A drone's 0.4 kg obstacle radar must look out over the nose cover, and this part lifts it there from a flat hatch. Take the hatch's top under the radar's centre as datum. The hatch ends 26 mm ahead of it. M4 threads lie 77 mm to each side, 28 mm behind and 16 mm ahead. The radar's flat base, 96 mm across, sits 53 mm up; it has three M4 threads on a 36 mm radius, and its cable leaves downward 40 mm ahead of centre and runs on down, past the hatch's front edge, to a board below. A radome of 110 mm outside and 106 mm inside diameter comes down over the radar, with its rim 45 mm up, and four M3 screws hold it to the radar's top. The cover's hole is 112 mm across, 54 mm up. Expect rotor vibration, 3 g landings and some rain. 2000 a year.

A round hollow stand suits both the radar and the radome. Its wall is 2.5 mm and tapers from 112 mm across at the hatch to 110 mm at the radome's rim. There it steps in to a spigot 105.4 mm across and 8 mm high, which centres the radome with 0.3 mm to spare all round and gives the rim a ledge to sit on.

The top is a 2.5 mm plate with three screw holes and a 13 mm hole for the cable, which drops out through the stand's open bottom ahead of the hatch. A 40 mm wide opening in the front wall gives it room. The radar is screwed on from below first, while the stand is open in the hand.

A foot plate of 168 × 60 × 3 mm reaches the four threads outside the round wall, so a driver has a clear way down. The round wall's front hangs 30 mm past the hatch, but the radar's centre stays between the four screws. I mould it in glass-filled nylon, stiff enough to hold the radar steady. The taper is the draft, and the inside comes off one core.

The part in CadQuery (millimetres):

```python
"""Radar pedestal. The datum, the hatch's top under the radar's centre, lies at x = y = 0, z = 731; +y points forward."""

import math
import cadquery as cq

UP, DOWN = (0, 0, 1), (0, 0, -1)
SIDES = (1, -1)
DRAFT = 1.5


def sin(degrees):
    return math.sin(math.radians(degrees))


def cos(degrees):
    return math.cos(math.radians(degrees))


def tan(degrees):
    return math.tan(math.radians(degrees))


def circle_of(radius, count, start=0):
    return [(radius * cos(start + 360 * k / count), radius * sin(start + 360 * k / count)) for k in range(count)]


def both_sides(points):
    return [(side * x, y) for x, y in points for side in SIDES]


ARM_Z = 690
GASKET_T = 1
CROSS_H = 38
FRAME_TOP = ARM_Z + CROSS_H
HATCH_T = 2
HATCH_SCREWS = both_sides([(77, 240), (77, 300), (77, 344)])
HATCH_TOP = FRAME_TOP + GASKET_T + HATCH_T
COVER_WALL = 2
RADAR_Y = 328
RADOME_D = 110
RADOME_Z = 776
RADAR_Z = 784
RADAR_SCREWS = circle_of(36, 3, 30)
RADAR_LEAD = (0, 40)


def bosses(points, d, z0, z1, draft=DRAFT):
    """Round bosses or cored holes, d across at z0 and narrowing toward z1."""
    height, way = abs(z1 - z0), UP if z1 > z0 else DOWN
    cone = cq.Solid.makeCone(d / 2, d / 2 - height * tan(draft), height, dir=cq.Vector(*way))
    return cq.Workplane("XY", origin=(0, 0, z0)).pushPoints(points).eachpoint(lambda loc: cone.moved(loc), True)


def turned(profile):
    """Revolves (radius, z) points about z."""
    return cq.Workplane("XZ").polyline(profile).close().revolve(360, (0, 0, 0), (0, 1, 0))


PEDESTAL_SCREWS = [(x, y - RADAR_Y) for x, y in HATCH_SCREWS[2:]]
PEDESTAL_FOOT, PEDESTAL_TOP, PEDESTAL_SPIGOT = 3, 2.5, RADOME_D / 2 - COVER_WALL - 0.3
PEDESTAL_PROFILE = [(0, HATCH_TOP), (RADOME_D / 2 + 1, HATCH_TOP), (RADOME_D / 2, RADOME_Z), (PEDESTAL_SPIGOT, RADOME_Z), (PEDESTAL_SPIGOT - 0.3, RADAR_Z), (0, RADAR_Z)]

r, spigot = RADOME_D / 2, PEDESTAL_SPIGOT
(x, near), (_, far) = PEDESTAL_SCREWS[::2]

foot = (
    cq.Workplane("XY", origin=(0, (near + far) / 2, HATCH_TOP))
    .placeSketch(cq.Sketch().rect(2 * x + 14, far - near + 16).vertices().fillet(6))
    .extrude(PEDESTAL_FOOT, taper=DRAFT)
)
cavity = turned([(0, HATCH_TOP), (r - 1.5, HATCH_TOP), (r - 2.5, RADOME_Z - 2.5), (spigot - 2.5, RADOME_Z - 1), (spigot - 2.8, RADAR_Z - PEDESTAL_TOP), (0, RADAR_Z - PEDESTAL_TOP)])
notch = cq.Workplane("XY", origin=(0, r, HATCH_TOP)).rect(40, 24).extrude(21, taper=3)

result = (
    turned(PEDESTAL_PROFILE)
    .union(foot)
    .cut(cavity)
    .cut(bosses(PEDESTAL_SCREWS, 4.8, HATCH_TOP + PEDESTAL_FOOT, HATCH_TOP, 2))
    .cut(bosses(RADAR_SCREWS, 4.8, RADAR_Z - PEDESTAL_TOP, RADAR_Z, 2))
    .cut(bosses([RADAR_LEAD], 13, RADAR_Z - PEDESTAL_TOP, RADAR_Z, 2))
    .cut(notch)
)
```
